Two side plates carry the rollers and shafts of a wire belt conveyor for chocolates. Cross members hold the plates apart and carry what lies between them. One design must serve all 13 places.
- The plates are 6 mm thick, with inner faces 336 mm apart and a 5.5 mm hole at each place. Rollers between them have only 0.3 mm of play at each end.
- At eight places, three 4 mm support wires cross the member, 56, 168 and 280 mm from the rear plate's inner face.
- At four places it carries a sheet-metal pan.
- At one place a tapping grid rocks on it 20 times a second, on two plastic bushes with 8.06 mm bores.
- Load: 4 kg of goods, at worst all on the middle of one member.
- Chocolate covers it daily, and it is washed.
- 520 a year.

All 13 places can share one part if it suits the most demanding one, the grid's pivot. Its bushes need a smooth round 8 mm, so the rod is 8 mm bright bar in stainless 304, used as drawn. Support wires and pans are welded to the same bar.

The length matters most: 336 mm between square-faced ends. A short rod would pinch the rollers, which have only 0.3 mm at each end.

Each end is tapped M5, 14 mm deep, for a screw through the side plate. A 16 mm screw passes 6 mm of plate and holds in 10 mm of thread, and the bar keeps 1.5 mm of metal round it.

With 40 N at mid-span the stress is 40 × 336 / 4 / 50.3 = 67 MPa, even if the ends are taken as free to tilt. At 520 a year, a part that is only faced and tapped also saves lathe time.

CAD program (CadQuery, mm):

```python
"""Tie rod."""

import cadquery as cq

TAPPED = {5: 14, 6: 16, 8: 20, 10: 25}  # depth of a blind tapped hole
INNER_W = 336
ROD_D = 8

d = ROD_D
length = INNER_W
thread = 5

bar = cq.Workplane("XY").circle(d / 2).extrude(length)
bar = bar.cut(cq.Workplane("XY", origin=(0, 0, length - TAPPED[thread])).circle(thread / 2).extrude(TAPPED[thread]))
bar = bar.cut(cq.Workplane("XY").circle(thread / 2).extrude(TAPPED[thread]))

result = bar
```
